This bracket holds a stabilised camera in the belly of an aircraft that lands on its belly. The datum is the roll motor's axis and its rear mounting face; the camera is ahead of it.

The motor is 23 mm in diameter, with two M2 threads 6 mm above and below the axis and a 5 mm bore for its cable. The belly plate's upper face is 14 mm below the axis. It has two holes for 2.9 mm tapping screws from below, 13.5 mm behind the face and 10 mm to each side. From 10 mm behind the face a bulkhead leaves 14.5 mm on the left and 34 mm of height above the plate. The bracket goes in from below, through an opening in the 3 mm floor that lies on the plate; this leaves 14 mm on the left, 16 mm on the right and 20.5 mm behind the face.

Motor, arm and camera weigh about 70 g, centred 25 mm ahead of the face. On turf the landing shock is estimated at 120 g. The arm, 18 mm wide and running from 11 to 13.5 mm ahead of the face, swings 45 degrees each way and must be stopped soon after. 200 a year.

Landing decides this one: 0.07 kg at 120 g is 82 N, and it hangs 25 mm in front. The bracket tries to tip forward over its lower edge, and the two screws behind hold it with 82 × 25 / 13.5 = 150 N, or 75 N each.

A plain angle would fold at its corner. I use an upright wall, 24 mm wide and 2.5 thick, with a 2 mm gusset behind it over each screw. The gussets meet the wall up to 9 mm above the axis, past the upper motor screw, so both screws pull on a braced part of the wall. Each gusset ends in a 7 mm boss, 10 high, with a 2.3 mm hole for the tapping screw.

A 4 mm peg reaches 13.5 mm forward, 17 mm above the axis, and stops the arm at 50 degrees. The cable leaves through a 5 mm hole in the middle. Wall, ribs, bosses and peg in one small piece suit sintered nylon, left bead-blasted.

CAD program (FreeCAD, mm):

```python
"""Gimbal mount.

X to the left, Y aft, Z up. The roll axis lies at X 10, Z 0; the motor's rear mounting face is at Y 35.5.
"""

import FreeCAD as App
import Part
from FreeCAD import Vector

PLY = 3
GIMBAL_Y, GIMBAL_Z, ROLL_X = 478, 11, 10  # the roll axis lies where camera and pitch motor balance
STATOR_L = 5
ROTOR_L = 6
GIMBAL_SCREWS = 6
GIMBAL_BORE = 5
ARM_THICK = 2.5
ARM_BACK = 22
ROLL_STOP_D, ROLL_STOP_Z = 4, 17  # the arm meets it at 50 degrees each way
MOUNT_SCREWS = [(ROLL_X + side * 10, GIMBAL_Y + 49) for side in (-1, 1)]


def across(side_view, x, half):
    """A side view (y, z), drawn out across the aircraft."""
    points = [Vector(x - half, y, z) for y, z in side_view]
    return Part.Face(Part.makePolygon(points + points[:1])).extrude(Vector(2 * half, 0, 0))


def rod(diameter, start, end):
    way = Vector(*end) - Vector(*start)
    return Part.makeCylinder(diameter / 2, way.Length, Vector(*start), way)


GIMBAL_MOTOR_L = STATOR_L + ROTOR_L
GIMBAL_BACK = ARM_BACK + ARM_THICK + GIMBAL_MOTOR_L
MOTOR_SCREWS = [(0, side * GIMBAL_SCREWS) for side in (-1, 1)]
MOUNT_WALL = 2.5
MOUNT_GUSSET = 25

seat, back = -PLY - GIMBAL_Z, GIMBAL_BACK
top = ROLL_STOP_Z + 3

mount = Part.makeBox(24, MOUNT_WALL, top - seat, Vector(ROLL_X - 12, back, seat))
top_corners = [e for e in mount.Edges if e.CenterOfMass.z > top - 0.01 and e.BoundBox.YLength > 1]
mount = mount.makeFillet(9, top_corners)

holes = [Part.makeCylinder(GIMBAL_BORE / 2, MOUNT_WALL, Vector(ROLL_X, back, 0), Vector(0, 1, 0))]
for x, z in MOTOR_SCREWS:
    holes.append(Part.makeCylinder(1.15, MOUNT_WALL, Vector(ROLL_X + x, back, z), Vector(0, 1, 0)))

solids = [rod(ROLL_STOP_D, (ROLL_X, ARM_BACK, ROLL_STOP_Z), (ROLL_X, back, ROLL_STOP_Z))]
for x, y in MOUNT_SCREWS:
    solids.append(across([(back + 1, seat), (y - GIMBAL_Y, seat), (y - GIMBAL_Y, seat + 8), (back + 1, seat + MOUNT_GUSSET)], x, 1))
    foot = Vector(x, y - GIMBAL_Y, seat)
    solids.append(Part.makeCylinder(3.5, 10, foot))
    holes.append(Part.makeCylinder(1.16, 12, foot))

result = mount.multiFuse(solids).cut(holes).removeSplitter()
Part.show(result)
```
